This hub carries the two swinging shoes of a centrifugal clutch on an engine's crankshaft. The shaft is 22.2 mm across, with a 4.76 mm square key lying 3 to 25 mm below a shoulder that the hub seats against; a 28 mm spacer presses it up from below. The shoes are 15.6 mm thick and lie 12.4 to 28 mm below the shoulder. At idle their flat backs must rest 19 mm either side of the axis. They swing on shoulder screws, 8 mm across and 16 mm long under the head with an 11 mm M6 thread, at (27, 34) and (-27, -34) mm from the axis. At 3,600 rpm each shoe pulls outward with 1.1 kN and the hub passes 11 N m. It must enter a drum of 110 mm bore. Yearly need: 5,000.

Everything here can be formed along the shaft's axis: barrel, arms, bore and keyway. So I press and sinter it in steel and only drill and tap the two threads afterwards.

The barrel is 38 mm across, which makes it the stop for the shoes' flat backs at 19 mm. It is 28 mm long, from the shoulder to the shoes' lower face. A 20 mm wide arm crosses it above the shoes. It is 11 mm thick, to take the whole M6 thread, and starts 0.4 mm above them, so they swing freely on the 16 mm shoulders. Its rounded ends reach radius 53.4, which passes the drum's 55.

The key sees 11 N m / 11.1 mm = 990 N on about 52 mm², or 19 MPa. Behind the keyway 5.3 mm of wall remains. The hub is phosphated.

CAD program (OpenSCAD, mm):

```openscad
// Clutch hub. z = 0 is level with the shoes' lower face; z runs up to the crankshaft's shoulder, at 28.

$fn = 96;

CRANK_D = 22.2;
KEY_W = 4.76;
SHOE_PIVOT = [27, 34];
CLUTCH_HUB_R = 19;
CLUTCH_HUB_H = 28;
CLUTCH_ARM_Z = 16;
CLUTCH_ARM_T = 11;

SHOE_PIVOTS = [SHOE_PIVOT, -SHOE_PIVOT];

eps = 0.01;

module keyway() {
    width = KEY_W + 0.06;
    offset(r = 0.3) offset(delta = -0.3)
        translate([0, -width / 2])
            square([CRANK_D / 2 + KEY_W / 2 + 0.2, width]);
}

module clutch_hub_blank() {
    difference() {
        union() {
            cylinder(r = CLUTCH_HUB_R, h = CLUTCH_HUB_H);

            // arm
            translate([0, 0, CLUTCH_ARM_Z])
                linear_extrude(CLUTCH_ARM_T)
                    hull()
                        for (p = SHOE_PIVOTS)
                            translate(p) circle(d = 20);
        }

        // bore and keyway
        translate([0, 0, -eps])
            linear_extrude(CLUTCH_HUB_H + 2 * eps) {
                circle(d = CRANK_D + 0.06);
                keyway();
            }
    }
}

difference() {
    clutch_hub_blank();

    // M6 through the arm; threads are plain, at their major diameter.
    for (p = SHOE_PIVOTS)
        translate([p.x, p.y, CLUTCH_ARM_Z - eps])
            cylinder(d = 6, h = CLUTCH_ARM_T + 2);
}
```
